Two of these grip the edges of a model helicopter's blade on a pitch gauge, so 40,000 are needed a year. Taking the bar's middle on its front face as datum, each is carried by a slider with a 5.2 x 4.2 mm pocket (corners 0.6 mm, sides opening by 0.5° toward the face) centred 14.6 mm out, its floor 2.65 mm below the face, where a 1.7 x 4.5 mm screw comes up through a 1.2 mm web; the slider has a 90° notch with its root 9.8 mm out, which this part must continue above the bar. The slider can rise or sink 0.2 mm in the bar. A finger draws it outward over 25.5 mm, normally with 4 N and at worst 50 N; it must not rub on the bar or reach the reading head, 8.2 mm from the centreline, and turning in its pocket would spoil the angle.

The notch must stay on the centreline, so the joint to the slider decides the shape. A 5 x 4 mm boss drops into the pocket and seats on its floor. With the gap alone, 0.127 mm a side with the drafts, the screw could turn it nearly 4° and shift the root by 4.8 x 0.127 / 1.9 = 0.32 mm. Four ribs of 0.4 mm radius, 0.03 to 0.04 mm tight a side, crush as it is pressed in; their tapered tips lead them in.

The piece is injection-moulded ABS. Its plate is 1.8 mm thick, runs 0.4 mm above the bar, and is 15.2 mm wide, which stays 0.6 mm short of the head. A pull on the rib tips the slider's outer end down by its 0.2 mm of play: a plate only 0.2 mm above the bar would then rub on it, while this one keeps a gap of 0.4 - 0.2 = 0.2 mm.

A curved rib, about 4 mm high, gives the finger a hollow face to pull on. At 50 N near its crest, 6.2 mm above the slider, the boss bends to about 310 / 16.7 = 19 MPa. A raised arrow shows the way to pull.

The model, in FreeCAD:

```python
"""Jaw."""

import math

import FreeCAD as App
import Part
from FreeCAD import Vector

DRAFT, FINE_DRAFT = 1, 0.5
PLAY = 0.2  # a side, where mouldings run
FIT = 0.1  # a side, where mouldings locate
SHORT_SCREW = 4.5
PILOT_D = 1.35
PILOT_SPARE = 0.5
BAR_T = 6.5
MID_Z = -BAR_T / 2
JAW_IN, JAW_OUT, JAW_W, JAW_R, JAW_T, JAW_Z = 5.4, 23.4, 15.2, 9.9, 1.8, 2 * PLAY  # clears the bar when the slider tips by its play
NOTCH_X = 9.8
GRIP_R, GRIP_T, GRIP_ARC, GRIP_H, GRIP_SLOPE, GRIP_EDGE = 8.65, 2.2, 96, 4, 20, 0.85
ARROW_X, ARROW_L, ARROW_W, ARROW_H, ARROW_DRAFT = 12.9, 3.9, 5.8, 0.3, 25
TENON_X = 14.6
TENON_L = 5
TENON_W = 4
TENON_R = 0.6
WEB_T = 1.2
CRUSH, CRUSH_R, CRUSH_PITCH, CRUSH_LEAD = 0.05, 0.4, 3, 0.8  # ribs on the jaw's boss, this much tight a side before the pocket's draft
TENON_Z = MID_Z + WEB_T / 2

UP = Vector(0, 0, 1)
face_z, centre = JAW_Z + JAW_T, JAW_OUT - JAW_R


def polar(origin, radius, angle):
    a = math.radians(angle)
    return origin + Vector(radius * math.cos(a), radius * math.sin(a), 0)


def arc(origin, radius, start, end):
    return Part.Arc(
        polar(origin, radius, start),
        polar(origin, radius, (start + end) / 2),
        polar(origin, radius, end),
    ).toShape()


def drafted(outline, z, height, draft):
    """A solid from z that narrows by the draft; outline takes a level and an inset."""
    inset = abs(height) * math.tan(math.radians(draft))
    return Part.makeLoft([outline(z, 0), outline(z + height, inset)], True, True)


def jaw_band(width, start):
    """A band with a round outer end and the 90 degree blade notch."""

    def outline(z, inset):
        side = width / 2 - inset
        return Part.makePolygon([
            Vector(start + inset, -side, z),
            Vector(JAW_OUT + 1, -side, z),
            Vector(JAW_OUT + 1, side, z),
            Vector(start + inset, side, z),
            Vector(start + inset, -side, z),
        ])

    inset = JAW_T * math.tan(math.radians(FINE_DRAFT))

    # Round outer end, with the cone's seam turned to the back
    cone = Part.makeCone(JAW_R, JAW_R - inset, JAW_T, Vector(centre, 0, JAW_Z))
    cone = cone.rotated(Vector(centre, 0, 0), UP, 180)
    outside = Part.makeBox(
        JAW_R + 2, width + 2, JAW_T, Vector(centre, -width / 2 - 1, JAW_Z)
    ).cut(cone)

    # Notch with drafted flanks, and a fine cone where they meet
    flank = Part.Face(Part.makePolygon([
        Vector(-width, 0, 0),
        Vector(0, 0, 0),
        Vector(inset, 0, JAW_T),
        Vector(-width, 0, JAW_T),
        Vector(-width, 0, 0),
    ])).extrude(Vector(0, -width, 0))
    notch = [
        flank,
        flank.mirror(Vector(0, 0, 0), Vector(1, -1, 0)),
        Part.makeCone(0, inset, JAW_T, Vector(0, 0, 0), UP, 90),
    ]
    notch = [
        s.rotated(Vector(0, 0, 0), UP, -45).translated(Vector(NOTCH_X, 0, JAW_Z))
        for s in notch
    ]

    return drafted(outline, JAW_Z, JAW_T, FINE_DRAFT).cut(outside).cut(notch)


def grip_outline(z, inset):
    origin = Vector(centre, 0, z)
    half, side = GRIP_ARC / 2, GRIP_T / 2 - inset
    return Part.Wire([
        arc(origin, GRIP_R + side, -half, half),
        arc(polar(origin, GRIP_R, half), side, half, half + 180),
        arc(origin, GRIP_R - side, half, -half),
        arc(polar(origin, GRIP_R, -half), side, 180 - half, 360 - half),
    ])


def arrow_outline(z, inset):
    slope = math.atan2(ARROW_W / 2, ARROW_L)
    back = ARROW_X + inset
    tip = ARROW_X + ARROW_L - inset / math.sin(slope)
    side = (tip - back) * math.tan(slope)
    return Part.makePolygon([
        Vector(back, -side, z),
        Vector(tip, 0, z),
        Vector(back, side, z),
        Vector(back, -side, z),
    ])


def tenon_outline(z, inset):
    x, y = TENON_L / 2 - TENON_R, TENON_W / 2 - TENON_R
    radius = TENON_R - inset
    corners = [
        (Vector(TENON_X + x, y, z), 0),
        (Vector(TENON_X - x, y, z), 90),
        (Vector(TENON_X - x, -y, z), 180),
        (Vector(TENON_X + x, -y, z), 270),
    ]
    edges = []
    for i, (corner, angle) in enumerate(corners):
        following, next_angle = corners[(i + 1) % 4]
        edges.append(arc(corner, radius, angle, angle + 90))
        edges.append(Part.LineSegment(
            polar(corner, radius, angle + 90), polar(following, radius, next_angle)
        ).toShape())
    return Part.Wire(edges)


above_crest = Part.makeBox(40, 40, 10, Vector(-20, -20, 0))
above_crest.Placement = App.Placement(
    Vector(centre + GRIP_R, 0, face_z + GRIP_H),
    App.Rotation(Vector(0, 1, 0), -GRIP_SLOPE),
).multiply(above_crest.Placement)
grip = drafted(grip_outline, face_z, GRIP_H + 1, DRAFT).cut(above_crest)
crest = max(grip.Faces, key=lambda face: face.CenterOfMass.z)
grip = grip.makeFillet(GRIP_EDGE, crest.Edges)

arrow = drafted(arrow_outline, face_z, ARROW_H, ARROW_DRAFT)

# Boss that keys the jaw into its slider, and seats on the pocket's floor
tenon = drafted(tenon_outline, JAW_Z, TENON_Z - JAW_Z, FINE_DRAFT)

# Crush ribs take the key's side play out, so that the screw's torque cannot skew the notch
rib = Part.makeCone(CRUSH_R / 2, CRUSH_R, CRUSH_LEAD, Vector(0, 0, TENON_Z)).fuse(
    Part.makeCylinder(
        CRUSH_R, JAW_Z - TENON_Z - CRUSH_LEAD, Vector(0, 0, TENON_Z + CRUSH_LEAD)
    )
)
rib_y = TENON_W / 2 + FIT + CRUSH - CRUSH_R
ribs = [
    rib.translated(Vector(TENON_X + x, y, 0))
    for x in (-CRUSH_PITCH / 2, CRUSH_PITCH / 2)
    for y in (-rib_y, rib_y)
]

pilot = Part.makeCylinder(
    PILOT_D / 2, SHORT_SCREW - WEB_T + PILOT_SPARE, Vector(TENON_X, 0, TENON_Z)
)

jaw = (
    jaw_band(JAW_W, JAW_IN)
    .multiFuse([grip, arrow, tenon] + ribs)
    .removeSplitter()
    .cut(pilot)
)

result = jaw
Part.show(result)
```
